This is the front of a drone's fuselage, 60 a year, with changes expected. Coordinates in mm are x right, y aft, z up. At y = -500 a 97 round camera collar is held by four M3 screws on a 78 circle about z = 82. At y = -128 it joins the next section, whose body is 152 wide from z = 25 to 150, and 185 wide with the fairings of the wing roots. The wing roots lie along x = 79 - 0.116y, and the fairings stop 1.2 short of them, as a wing is pushed that far past its place to latch. An opening 105 wide runs from y = -378 to the joint; its hatch leaves a seam of 0.7 all round, and the hatch's 5 mm bolt lies at z = 138. A battery floor 100 wide slides in from behind, underside at z = 52, and bears 62 N. It carries a radio at y = -425, whose four M3 screws, 52 x 38 apart, are reached from below through the keel. A landing leg's 40 x 16 spigot at y = -265 reaches z = 46 and pushes up with 110 N; one M3 screw holds it. A power socket sits at (20, -165, 88), a rangefinder 35 x 21 x 13 looks down at y = -352, and an airspeed probe and two static ports pass the skin.

Sintered PA12 needs no mould, so changes cost little, and the skin, frames and seats come out as one piece. The skin is 1.2 mm thick.

The leg's 110 N is the hardest load. Its spigot stands in a box with 2 mm walls between two full frames and pushes against a 3 mm cap, which also takes the screw's head. The box spreads the load into the keel and the two longerons.

The longerons stand at x = ±47 and carry 6 mm wide ledges, on which the battery floor is taped once it has slid in. The power socket sits on a bridge above the floor's path, stiffened by a web at each edge.

Round the hatch a ledge at least 5.5 mm wide takes a gasket, and a block above the bolt keeps the hatch down. At the rear a 7 mm lap enters the next section for bonding. Two slots in the keel let cooling air in. The collar's and the socket's screws go into brass inserts, as threads in nylon wear.

The model, in build123d:

```python
"""Nose section."""

import math
from functools import cache
from build123d import *

WING_Z = 96
ROOT_LEAD, ROOT_TRAIL = -252, 214  # the edges, carried on to the centre line
LEAD_SWEEP, TRAIL_SWEEP = 11.3, 2.5
THICK, CAMBER, EDGE = 0.09, 0.015, 1.0  # reflexed section, and its added trailing edge
ROOT_X, ROOT_SLANT = 79, 6.6  # the root seam at y = 0
ROOT_GAP = 1.2  # the root seam: a wing is pushed this far past its place, so that its latch drops in
HULL = [  # y, half width, keel, crown, height of the widest line, fullness above and below
    (-506, 46.5, 35, 128.5, 81.5, 2, 2), (-470, 57.5, 29, 138, 84, 2, 2.1), (-420, 68.5, 26, 145, 87, 2, 2.3),
    (-378, 74.5, 25, 148.5, 89, 2, 2.4), (-300, 79, 24, 152, 92, 2.1, 2.6), (-205, 78.5, 24, 152, 94, 2.3, 2.6),
    (-128, 76, 25, 150, 96, 2.6, 2.6), (0, 68, 31, 145, 98, 2.5, 2.6), (108, 56, 52, 139.5, 102, 2.1, 2.3),
    (200, 39, 76, 136.5, 108, 2, 2), (240, 30, 84, 136, 110.5, 2, 2), (276, 23, 88, 134, 111, 2, 2)]
NOSE_Y = -500
JOINT_Y = -128
WALL = 1.2
FIT = 0.15
FRAME_DEPTH = 6.5
NOSE_LAP = 7
FAIRING_X, FAIRING_RAKE = 106, 1.15  # the leading edge runs forward into the body from here
HATCH_FRONT, HATCH_W, LEDGE, GASKET = -378, 105, 5.5, 2  # the gasket is 3 thick when free
BOLT_D = 5
BOLT_Z = 138
FLOOR_Z = 52
LONGERON_X = 47
FLOOR_FRAMES = (-385, -305, -225, -192)
FLOOR_FRONT, FLOOR_REAR, FLOOR_W, TAPE = -440, -190, 100, (6, 240, 0.6)
POWER_PLUG = (28, 14, 28)
POWER_HOLES = ((-18, 0), (18, 0))
BATTERY_PLUG_AT, BRIDGE = (20, -165, 88), (24, 1.6, 16)  # on a bridge under the hatch: wide, thick, deep
ARMING_AT = (0, -8, 124)
RADIO_Y = -425
RADIO_HOLES = (52, 38)
RANGER, RANGER_Y, RANGER_Z = (35, 21, 13), -352, 26.5
PITOT_AT, STATIC_Y, STATIC_ANGLES = (58, -238, 40), -412, (-15, 195)  # the static ports lie far ahead of the wing's pressure field
STATIC_WAY, KEEL_WAY, KEEL_HOLES = (-280, 42), 41, 20  # y and z of the tubes' hole in the longeron; z and x of the leads' holes in the frames
NOSE_LEG, NOSE_LEG_Y, NOSE_LEG_Z, KEEL_WALL, KEEL_CAP = (40, 16), -265, (20, 46), 2, 3  # under the battery; its spigot's section, and from and to z
GIMBAL_Z = 82
COLLAR_CIRCLE = 78
NOSE_BORE = 68
PLAY = 0.15  # on each side, in the bonded seats of sintered pieces; a jig holds the parts while they cure
CLEAR = {2: 2.4, 2.5: 2.9, 3: 3.4, 4: 4.5, 5: 5.5}
BASE = (Align.CENTER, Align.CENTER, Align.MIN)
HANG = (Align.CENTER, Align.CENTER, Align.MAX)
CUT = Mode.SUBTRACT


def tan(degrees):
    return math.tan(math.radians(degrees))


def block(x0, x1, y0, y1, z0, z1):
    return Solid.make_box(x1 - x0, y1 - y0, z1 - z0, Plane((x0, y0, z0)))


def stretch(y0, y1):
    """All that lies between two stations of the fuselage."""
    return block(-200, 200, y0, y1, -10, 200)


def facing(origin, direction):
    return Location(Plane(origin, z_dir=direction))


def circle_of(diameter, count=4, start=45):
    turns = [math.radians(start + 360 * k / count) for k in range(count)]
    return [(diameter / 2 * math.cos(a), diameter / 2 * math.sin(a)) for a in turns]


def corners(width, length):
    return [(i * width / 2, j * length / 2) for i in (-1, 1) for j in (-1, 1)]


def lead_y(x):
    return ROOT_LEAD + x * tan(LEAD_SWEEP)


def trail_y(x):
    return ROOT_TRAIL + x * tan(TRAIL_SWEEP)


ROOT = Plane((ROOT_X, 0, 0), x_dir=(-tan(ROOT_SLANT), 1, 0), z_dir=(1, tan(ROOT_SLANT), 0))


def foil_point(t, chord, thick, camber, edge, inset=0.0):
    """A point of a section: t runs from 1 (trailing edge, above) through 0 (nose) to -1 (below)."""
    def plain(t):
        s = t * t
        half = 5 * thick * chord * (0.2969 * abs(t) - 0.126 * s - 0.3516 * s**2 + 0.2843 * s**3 - 0.1015 * s**4) + edge * s / 2
        return Vector(s * chord, camber * chord * 9.5 * s * (1 - s) ** 3 + math.copysign(half, t))

    way = (plain(t + 1e-4) - plain(t - 1e-4)).normalized()
    return plain(t) + Vector(way.Y, -way.X) * inset


def foil(chord, thick, camber=0.0, edge=0.0, inset=0.0, nose=0.0, steps=12):
    """A closed section with its nose at the origin. inset gives the room inside; nose draws the front forward."""
    end, shape = 1.0, (chord, thick, camber, edge, inset)
    while inset and foil_point(end, *shape).Y - foil_point(-end, *shape).Y < 0.6:
        end -= 0.0005
    points = [foil_point(end * k / steps, *shape) for k in range(-steps, steps + 1)]
    points = [p - Vector(nose * max(1 - p.X / chord / 0.35, 0) ** 3, 0) for p in points]
    curve = Edge.make_spline(points, parameters=list(range(len(points))))
    return Wire([curve, Edge.make_line(points[-1], points[0])])


def wing_section(x, inset=0.0, nose=0.0):
    return Plane.YZ.offset(x) * (Pos(lead_y(x), 0) * foil(trail_y(x) - lead_y(x), THICK, CAMBER, EDGE, inset, nose, 16))


def between(rows, at):
    """A row's sizes where its first column reads at, on curves that never overshoot the rows."""
    rates = [[(v - u) / (b[0] - a[0]) for u, v in zip(a, b)] for a, b in zip(rows, rows[1:])]
    slopes = [rates[0], *([2 * p * q / (p + q) if p * q > 0 else 0 for p, q in zip(a, b)] for a, b in zip(rates, rates[1:])), rates[-1]]
    k = sum(at > row[0] for row in rows[1:-1])
    h = rows[k + 1][0] - rows[k][0]
    t = (at - rows[k][0]) / h
    return [(1 + 2 * t) * (1 - t) ** 2 * a + t * (1 - t) ** 2 * h * p + t * t * (3 - 2 * t) * b + t * t * (t - 1) * h * q
            for a, b, p, q in zip(rows[k], rows[k + 1], slopes[k], slopes[k + 1])][1:]


def hull_point(y, angle):
    half, keel, crown, widest, above, below = between(HULL, y)
    c, s = math.cos(math.radians(angle)), math.sin(math.radians(angle))
    high, full = (crown - widest, above) if s > 0 else (widest - keel, below)
    reach = (abs(c) ** full + abs(s) ** full) ** (-1 / full)
    return Vector(half * c * reach, y, widest + high * s * reach)


def hull_normal(y, angle):
    return (hull_point(y + 1, angle) - hull_point(y - 1, angle)).cross(hull_point(y, angle + 1) - hull_point(y, angle - 1)).normalized()


@cache
def hull(inset=0.0):
    sections, count = [], 18
    for k in range(count):
        y, points = HULL[0][0] + (HULL[-1][0] - HULL[0][0]) * k / (count - 1), []
        for angle in range(-90, 270, 15):
            n = hull_normal(y, angle)
            points.append(hull_point(y, angle) - Vector(n.X, 0, n.Z) * (inset / (1 - n.Y**2)))
        sections.append(Wire([Edge.make_spline(points, periodic=True, parameters=list(range(len(points) + 1)))]))
    return Solid.make_loft(sections)


@cache
def fairing(inset=0.0):
    """The right wing root, from inside the body to the seam."""
    whole = Solid.make_loft([wing_section(x, inset, (FAIRING_X - x) * FAIRING_RAKE) for x in (24, FAIRING_X + 2)], ruled=True)
    return whole.split(ROOT.offset(-ROOT_GAP - inset), Keep.BOTTOM).moved(Pos(0, 0, WING_Z))


@cache
def fuselage_shell():
    outer, room = (hull(inset).fuse(fairing(inset), fairing(inset).mirror(Plane.YZ)) for inset in (0.0, WALL))
    return outer - room


def band(outer, inner, region):
    """The layer between two depths under the fuselage's skin, within a region."""
    return (hull(outer) & region) - hull(inner)


def frame(y0, y1):
    return band(WALL / 2, FRAME_DEPTH, stretch(y0, y1))


def lap(y, length):
    return band(WALL + FIT, 2 * WALL + FIT, stretch(y - 1, y + length))


def on_hull(stations, angles):
    return [facing(hull_point(y, a), hull_normal(y, a)) for y in stations for a in angles]


def static_ports():
    return [place * Pos(0, 0, -1) for place in on_hull([STATIC_Y], STATIC_ANGLES)]


def across(x, y, z, way):
    """A place whose z runs along the span and whose x runs aft."""
    return Location(Plane((x, y, z), x_dir=(0, 1, 0), z_dir=(way, 0, 0)))


POWER_SEATS = [Pos(BATTERY_PLUG_AT), Pos(ARMING_AT)]


def hatch_zone(grow, rear=JOINT_Y):
    return block(-HATCH_W / 2 - grow, HATCH_W / 2 + grow, HATCH_FRONT - grow, rear, 118, 168)


ledge, (_, bridge_y, bridge_z) = FLOOR_Z - TAPE[2], BATTERY_PLUG_AT
bridge_front, bridge_rear = bridge_y - BRIDGE[0] / 2, bridge_y + BRIDGE[0] / 2
keel_front, keel_rear, keel_half, keel_top = *FLOOR_FRAMES[1:3], NOSE_LEG[1] / 2 + PLAY, NOSE_LEG_Z[1]
with BuildPart() as p:
    add(fuselage_shell() & stretch(NOSE_Y, JOINT_Y))
    add(frame(JOINT_Y - 3, JOINT_Y))
    add(lap(JOINT_Y, NOSE_LAP))
    add(band(WALL + 0.6, FRAME_DEPTH - 1.5, stretch(JOINT_Y - 2, JOINT_Y + NOSE_LAP)))
    # Coaming, rebate and opening of the hatch, and the keeper of its bolt
    add(band(WALL / 2, WALL + GASKET + 1.4, hatch_zone(3, JOINT_Y - 1)))
    add(hatch_zone(0) - hull(WALL + GASKET), mode=CUT)
    add(hatch_zone(-LEDGE, JOINT_Y - 8), mode=CUT)
    add(block(-6, 6, JOINT_Y - 8, JOINT_Y - 0.5, BOLT_Z + BOLT_D / 2 + 0.05, BOLT_Z + 8.2))
    # Doubler round the keel's openings, nose bulkhead, floor frames and longerons
    add(band(WALL / 2, 2.6, block(-34, 34, -484, FLOOR_FRAMES[0] - 8, 0, FLOOR_Z - 4)))
    with BuildPart(mode=Mode.PRIVATE) as inside:
        add(stretch(NOSE_Y, NOSE_Y + 2.5))
        with Locations(facing((0, NOSE_Y, GIMBAL_Z), (0, 1, 0))):
            with Locations(*circle_of(COLLAR_CIRCLE)):
                Cylinder(4, 7, align=BASE)
            Cylinder(NOSE_BORE / 2, 20, mode=CUT)
        for y in FLOOR_FRAMES:
            add([block(-LONGERON_X, LONGERON_X, y, y + WALL, 0, ledge), block(-40, 40, y, y + WALL, 0, FLOOR_Z)])
        for side in (1, -1):
            add(block(side * LONGERON_X - WALL / 2, side * LONGERON_X + WALL / 2, FLOOR_FRONT, bridge_rear, 0, ledge))
            add(block(side * LONGERON_X - TAPE[0] / 2, side * LONGERON_X + TAPE[0] / 2, FLOOR_FRONT, FLOOR_REAR, ledge - WALL, ledge))
        with BuildSketch(Plane.XZ.offset(-FLOOR_REAR)):
            with Locations((0, KEEL_WAY)):
                SlotOverall(56, 14)
        extrude(amount=FLOOR_REAR - FLOOR_FRONT, mode=CUT)
        # Keel box of the nose leg, between two full frames
        for y in (keel_front, keel_rear):
            add(block(-LONGERON_X, LONGERON_X, y, y + KEEL_WALL, 0, ledge - WALL))
        add(block(-keel_half - KEEL_WALL, keel_half + KEEL_WALL, keel_front, keel_rear, 0, keel_top + KEEL_CAP))
        for end in (-1, 1):
            y0, y1 = sorted((NOSE_LEG_Y + end * (NOSE_LEG[0] / 2 + PLAY + KEEL_WALL), keel_front if end < 0 else keel_rear + KEEL_WALL))
            add(block(-keel_half, keel_half, y0 + KEEL_WALL * (end < 0), y1 - KEEL_WALL * (end > 0), 0, keel_top + 1), mode=CUT)
        with Locations(*[facing((x, NOSE_LEG_Y, KEEL_WAY), (0, 1, 0)) for x in (-KEEL_HOLES, KEEL_HOLES)]):
            Cylinder(4.5, keel_rear - keel_front + 10, mode=CUT)
        with Locations(*[facing((0, y, KEEL_WAY - 5), (0, 1, 0)) for y in (keel_front, keel_rear)]):
            Cylinder(4.5, 10, mode=CUT)
        # Bridge of the battery's socket, under which the floor slides in
        add(block(-90, 90, bridge_front, bridge_rear, bridge_z - BRIDGE[1], bridge_z))
        for y in (bridge_front, bridge_rear - WALL):
            add(block(-90, 90, y, y + WALL, 0, bridge_z) - block(-FLOOR_W / 2 - 3, FLOOR_W / 2 + 3, y - 1, y + 3, -1, bridge_z - BRIDGE[2]))
        with Locations(POWER_SEATS[0]):
            with Locations(*POWER_HOLES):
                Cylinder(3.7, 6, align=HANG)
        with Locations((0, RANGER_Y)):
            Box(RANGER[0] + 2.7, RANGER[1] + 2.7, RANGER_Z + RANGER[2] + WALL, align=BASE)
    add(inside.part & hull(WALL / 2))
    with Locations(facing((0, NOSE_Y, GIMBAL_Z), (0, 1, 0))):
        with Locations(*circle_of(COLLAR_CIRCLE)):
            Cylinder(2, 7, align=BASE, mode=CUT)
    with BuildSketch(Plane.XY.offset(keel_top)):
        with Locations((0, NOSE_LEG_Y)):
            SlotOverall(*(size + 2 * PLAY for size in NOSE_LEG), rotation=90)
    extrude(amount=-keel_top, mode=CUT)
    with Locations((0, NOSE_LEG_Y, keel_top)):
        Cylinder(CLEAR[3] / 2, KEEL_CAP, align=BASE, mode=CUT)
    with Locations(POWER_SEATS[0]):
        Box(POWER_PLUG[0] + 0.6, POWER_PLUG[1] + 0.6, 8, align=HANG, mode=CUT)
        with Locations(*POWER_HOLES):
            Cylinder(2, 8, align=HANG, mode=CUT)
    # Seats of the airspeed probe and the static ports, and the static tube's way through the longeron
    with Locations(across(*PITOT_AT, 1)):
        Cylinder(6, 11, align=HANG)
        Cylinder(4 + PLAY, 30, mode=CUT)
        Cylinder(5.7, 12, align=BASE, mode=CUT)
    with Locations(*static_ports()):
        with Locations((0, 0, 0.4)):
            Cylinder(5.5, 3, align=HANG)
        Cylinder(4 + PLAY, 3, align=BASE, mode=CUT)
        Cylinder(1.5 + PLAY, 8, mode=CUT)
    with Locations(across(LONGERON_X, *STATIC_WAY, 1)):
        Cylinder(4, 3, mode=CUT)
    # Rangefinder's pocket, open below; the cooling inlets; a driver's way to the radio's screws
    with Locations((0, RANGER_Y)):
        Box(RANGER[0] + 0.3, RANGER[1] + 0.3, RANGER_Z + RANGER[2], align=BASE, mode=CUT)
        Cylinder(4, FLOOR_Z - 5, align=BASE, mode=CUT)
    with BuildSketch():
        with Locations((-10, -462), (10, -462)):
            SlotOverall(34, 9, rotation=90)
        with Locations(*[(x, RADIO_Y + y) for x, y in corners(*RADIO_HOLES)]):
            Circle(3.5)
    extrude(amount=FLOOR_Z - 12, mode=CUT)

result = p.part
```
